A micro servo's last intermediate gear carries the heaviest tooth load in the train: 0.17 N·m stalled at an output wheel of 4.6 mm pitch radius. It spins on a fixed, hardened 1.2 mm pin, with both mates on one axis 6.0 mm away, at a 22.5° pressure angle. Heights from its underside are −0.25 to 2.1 mm for the driving 8-tooth pinion (module 0.3, shift +0.55) and 2.15 to 5.9 for the driven 23-tooth acetal wheel (module 0.4, shift −0.1), while another gear on the pin ends 0.05 below it and a fixed face lies at 6.05. Users jam the output often, the mates are of weaker plastic, and 500,000 gears a year must come at toy prices.

At stall the small end pushes with 0.17 / 0.0046 = 37 N on teeth of module 0.4. Plain nylon is too weak for that here, and a metal gear costs more, so the gear is moulded in nylon with 30 % glass.

The centres give 32 teeth for the wheel and 7 for the pinion. This plastic is stronger than its mates', so it gives up tooth thickness to them. The wheel has a shift of −0.55 to suit its mate, and the pinion only +0.1, which leaves thickness for the acetal. The estimate is 67 MPa in the pinion's roots, and perhaps 115 with the notch. That is just over the 110 MPa at which the material yields, so stall tests must settle it.

The faces are as long as the mates allow: 1.95 mm on the wheel, just below the output wheel, and 3.95 mm on the pinion. The bore has 0.04 mm of play and a countersunk entry. A web sunk 0.55 mm thins the wheel and hides the gate.

The model, in CadQuery:

```python
"""Third gear."""

from math import acos, cos, degrees, pi, radians, sin, tan
import cadquery as cq

STAGES = [(0.2, 9, 47), (0.25, 10, 38), (0.3, 8, 32), (0.4, 7, 23)]
TOOTH_FORMS = [(0.35, 0.92, 1.15, 0.25), (0.3, 0.98, 1.08, 0.25), (0.55, 0.82, 1.25, 0.2), (0.1, 1.02, 0.78, 0.2)]
PRESSURE_ANGLE, BACKLASH = 22.5, [0.05, 0.05, 0.04, 0.03]  # more where nylon swells, least at the output
GEAR_Z = [15.8, 16.8, 17.95, 20.1]  # undersides of the three compound gears and the output gear
WHEEL_FACE = [0.8, 0.9, 1.95, 3.75]
GEAR_TOP = [17.9, 20.05, 23.85]
SHAFT_D = 1.2
RUN_PLAY = 0.04
WEB_R, WEB_RIM, WEB_DEPTH = 1.8, 1.1, [0.2, 0.3, 0.55]  # the sunk web of each wheel, which hides its gate
INSIDE_R = 0.3


def polar(r, angle):
    return (r * cos(radians(angle)), r * sin(radians(angle)))


def teeth(z, stage, pinion, phase):
    """Involute teeth of a stage's pinion or wheel, with round roots; the first tooth points along phase."""
    m, count = STAGES[stage][0], STAGES[stage][1 if pinion else 2]
    shift, addendum, mate_addendum, tip_room = TOOTH_FORMS[stage]
    if not pinion:
        shift, addendum, mate_addendum = -shift, mate_addendum, addendum
    alpha, pitch_r = radians(PRESSURE_ANGLE), m * count / 2
    base_r, tip_r, root_r = pitch_r * cos(alpha), pitch_r + m * (addendum + shift), pitch_r - m * (mate_addendum + tip_room - shift)
    thickness = m * (pi / 2 + 2 * shift * tan(alpha)) - BACKLASH[stage] / 2
    involute = lambda a: tan(a) - a
    half = lambda r: degrees(thickness / (2 * pitch_r) + involute(alpha) - involute(acos(min(base_r / r, 1))))
    foot_r = max(base_r, root_r + 0.45 * m)
    radii = [foot_r + (tip_r - foot_r) * (k / 4) ** 1.5 for k in range(5)]
    outline = cq.Workplane("XY", origin=(0, 0, z))
    for k in range(count):
        a, step = phase + 360 * k / count, 360 / count
        outline = (
            outline.spline([polar(r, a - half(r)) for r in radii])
            .threePointArc(polar(tip_r, a), polar(tip_r, a + half(tip_r)))
            .spline([polar(r, a + half(r)) for r in reversed(radii)])
            .threePointArc(polar(root_r, a + step / 2), polar(foot_r, a + step - half(foot_r)))
        )
    return outline.close()


def gap_toward(stage, angle):
    """The phase of a stage's wheel that turns a tooth gap toward angle."""
    return angle + 180 / STAGES[stage][2]


stage = 2
wheel_side = 0
pinion_side = 0

height = GEAR_TOP[stage] - GEAR_Z[stage]
wheel = teeth(0, stage, False, gap_toward(stage, wheel_side)).extrude(WHEEL_FACE[stage])
pinion = teeth(WHEEL_FACE[stage], stage + 1, True, pinion_side).extrude(height - WHEEL_FACE[stage])

rim, depth = STAGES[stage][0] * STAGES[stage][2] / 2 - WEB_RIM, WEB_DEPTH[stage]
web_profile = (
    cq.Sketch()
    .polygon([(WEB_R, 0), (rim, 0), (rim - INSIDE_R, depth), (WEB_R + INSIDE_R, depth), (WEB_R, 0)])
    .vertices(">Y")
    .fillet(INSIDE_R)
)
web = cq.Workplane("XZ").placeSketch(web_profile).revolve(360, (0, 0, 0), (0, 1, 0))

result = (
    wheel.union(pinion)
    .cut(web)
    .faces("<Z")
    .workplane(origin=(0, 0, 0))
    .cskHole(SHAFT_D + RUN_PLAY, SHAFT_D + 0.4, 60)
)
```
